Twelve of these hold the two track frames of a small tracked robot away from its hull, six a side. With 20 robots a year that makes 240.

- Datum: the hull's outer face. The hull side is 8 mm aluminium 5052 plate with a 20.2 mm hole for each piece. Nothing may stand proud inside the hull.
- The frame is a 5 mm steel plate whose inner face lies 25 mm out from the datum. It has a 16.5 mm hole on the same axis.
- An M10 × 20 flange bolt, put in from outside, clamps the frame.
- The frame, with its wheels on, must hang in place by itself while the bolts are started.
- The six share a sudden 5.7 kN along the hull; allow 2 kN on one.
- The hull must stay watertight here. Mud and water outside.

Joining to an aluminium hull that must stay tight points to a weld, so the piece is 6061 bar, turned at both ends. A 20 mm foot fills the hull's hole and ends flush inside. The 36 mm body seats on the outer face and gives the frame a broad shoulder at 25 mm.

The 2 kN acts at the middle of the frame plate, 27.5 mm out: 55 N m. Even if the 20 mm foot took that alone, it would see 70 MPa, which leaves room for the strength that 6061 loses beside a weld.

Beyond the shoulder a 16 mm spigot places the frame and can bear its weight. It is 4 mm long in a 5 mm plate, so the bolt clamps the plate and not the spigot.

As drawn, the piece misses one need: on plain spigots alone the frame won't surely hang by itself. The wheels' middle lies 55 mm outside the shoulder, which puts the weight of frame and wheels together at least 30 mm out. Over the 130 mm of height between the lowest shoulder and the highest spigot, the top must then be held in with 30/130, nearly a quarter of that weight, and a plain spigot offers only friction. So two bolt heads must hold it in. The frame's designer is asked for keyholes at the foremost and rearmost of the upper three pieces: below the 16.5 mm hole a 24 mm one, its centre 20 mm lower, and an 11 mm slot that joins them.

With keyholes, those two bolts are started before the frame comes, with 7 mm left between flange and spigot and 13 mm in the thread. The frame goes over their 22 mm flanges and down, and hangs on their shanks, 3 mm low. Lifted those 3 mm and pushed in, it sits on all six spigots while the other four bolts are started; if it slips off, the two heads catch it. At the keyholes the flange keeps about four fifths of its seat, and the 16 mm spigot can't pass the slot.

Until the frame has its keyholes, provide a firm, level board 49 mm below the hull's belly before frames are fitted: the frame stands on it by its road wheels until all six bolts are in.

The M10 thread is blind, 22 mm deep from the tip, and its drilling stops 2.5 mm outside the hull's face, so no water passes. It is drilled and tapped after welding, which would otherwise distort it.

The model, in CadQuery:

```python
"""Frame standoff."""

import cadquery as cq

PITCH = {3: 0.5, 4: 0.7, 5: 0.8, 6: 1, 8: 1.25, 10: 1.5, 12: 1.75, 16: 2}
EDGE = 0.5  # broken edge and lead-in
HULL_Y = 215
HULL_SIDE_T = 8
TRACK_Y = 295
FRAME_GAP, FRAME_T = 100, 5
FRAME_Y = TRACK_Y - FRAME_GAP / 2 - FRAME_T
STANDOFF_D = 36
STANDOFF_FOOT = 20
STANDOFF_SPIGOT = 16


def core(d):
    return {8: 6.8, 12: 10.2}.get(d, d - PITCH[d])


def tapped_end(body, d, depth):
    """Cuts a blind thread into the top end of the body."""
    top = body.faces(">Z").workplane()
    return top.hole(core(d), depth + 3 * PITCH[d]).faces(">Z").workplane().hole(d, depth)


def make_frame_standoff():  # welded into the hull's side; its spigot places the frame, which needs support under its wheels until the bolts are in, unless it has keyholes to hang by
    length, foot = FRAME_Y - HULL_Y, -HULL_SIDE_T
    tip = length + FRAME_T - 1
    standoff = (
        cq.Workplane("XY", origin=(0, 0, foot))
        .circle(STANDOFF_FOOT / 2)
        .extrude(-foot)
        .faces("<Z")
        .edges()
        .chamfer(1)
        .faces(">Z")
        .workplane()
        .circle(STANDOFF_D / 2)
        .extrude(length)
        .faces(">Z")
        .edges()
        .chamfer(EDGE)
        .faces(">Z")
        .workplane()
        .circle(STANDOFF_SPIGOT / 2)
        .extrude(tip - length)
        .faces(">Z")
        .edges()
        .chamfer(1)
    )
    return tapped_end(standoff, 10, 22)


result = make_frame_standoff()
```
